- Turned by the knob of a grill's thermostat, it moves the point at which the contacts part: 270° must give about 0.75 mm.
- Datum: lower end of a brass bush with an M6 × 1 thread, 6 mm long; z upward.
- Below: a switch blade at mains voltage at z = −6.4. A ceramic pin, 2.5 × 10 mm, is to be cemented into the part and touches that blade.
- A second live blade, with a 5 mm hole for the pin, has its top at z = −3. Metal must stay 2.5 mm above it at every setting; the part moves 0.3 mm down from the place described.
- A spring round the bush, 10 mm in outside diameter, pushes up with 14 N; its upper end is at z = 8.4.
- Knob: lower face of its hub at z = 9.9, with a bore 5.35 mm wide and 5.8 mm deep. It is pressed on and must not slip.
- 60,000 a year.

A pitch of 1 mm turns 270° into 0.75 mm, so the M6 × 1 thread acts directly, without gears or cams.

The screw is brass C260, headed in two blows. These form a collar, 10 mm wide and 1.5 mm thick, and the seat for the ceramic pin. Thread and knurl are rolled, which leaves no chips.

The collar has two uses. The spring pushes on its lower side, takes up the thread's play, and by friction keeps the knob where it is set. The knob's hub seats on its upper side. Above it a knurled spigot of 5.4 mm bites into the 5.35 mm bore.

The thread ends 1 mm, one pitch, below the collar, so that it can run out. The metal ends at z = −0.1, which leaves 2.6 mm to the live blade at the lowest setting. The ceramic pin sits 3.7 mm deep in a 2.6 mm hole and bridges the rest.

CAD program (CadQuery, mm):

```python
"""Adjusting screw. M6 below the collar, knurled above it.

The brief's datum, the lower end of the bush, lies at z = 10.1 here.
"""

from math import radians, tan
import cadquery as cq

PROBE_D = 6
HUB_D = 10
CARRIER_T = 2.5
SPINDLE_Z, SPINDLE_THREAD, SPINDLE_PITCH, SPIGOT_D, COLLAR_Z, COLLAR_T, SPINDLE_TOP = 10, 6, 1, 5.4, 18.5, 1.5, 25.5
STACK_X = -21
BUSH_H = 6
CERAMIC_D = 2.5
CERAMIC_HOLE = 2.6
TIP_L = 10
LOWER_T = 0.4
BLADE_ROOT = STACK_X - 6
BLADE_FLAT = 16.5
BLADE_RISE = 1.35
CARRIER_Z = -PROBE_D / 2 - CARRIER_T
LOWER_Z = CARRIER_Z + CARRIER_T + BUSH_H


def slope(angle):
    return tan(radians(angle))


KINK_X = BLADE_ROOT + BLADE_FLAT
TIP_Z = LOWER_Z + LOWER_T + (CERAMIC_D / 2 - KINK_X) * slope(BLADE_RISE)

result = (
    cq.Workplane("XY", origin=(0, 0, SPINDLE_Z))
    .circle(SPINDLE_THREAD / 2)
    .extrude(COLLAR_Z - SPINDLE_PITCH - SPINDLE_Z)
    .faces(">Z").workplane()
    .circle(SPIGOT_D / 2)
    .extrude(SPINDLE_PITCH)
    .faces(">Z").workplane()
    .circle(HUB_D / 2)
    .extrude(COLLAR_T)
    .faces(">Z").workplane()
    .circle(SPIGOT_D / 2)
    .extrude(SPINDLE_TOP - COLLAR_Z - COLLAR_T)
    .cut(cq.Workplane("XY").circle(CERAMIC_HOLE / 2).extrude(TIP_Z + TIP_L))
)
```
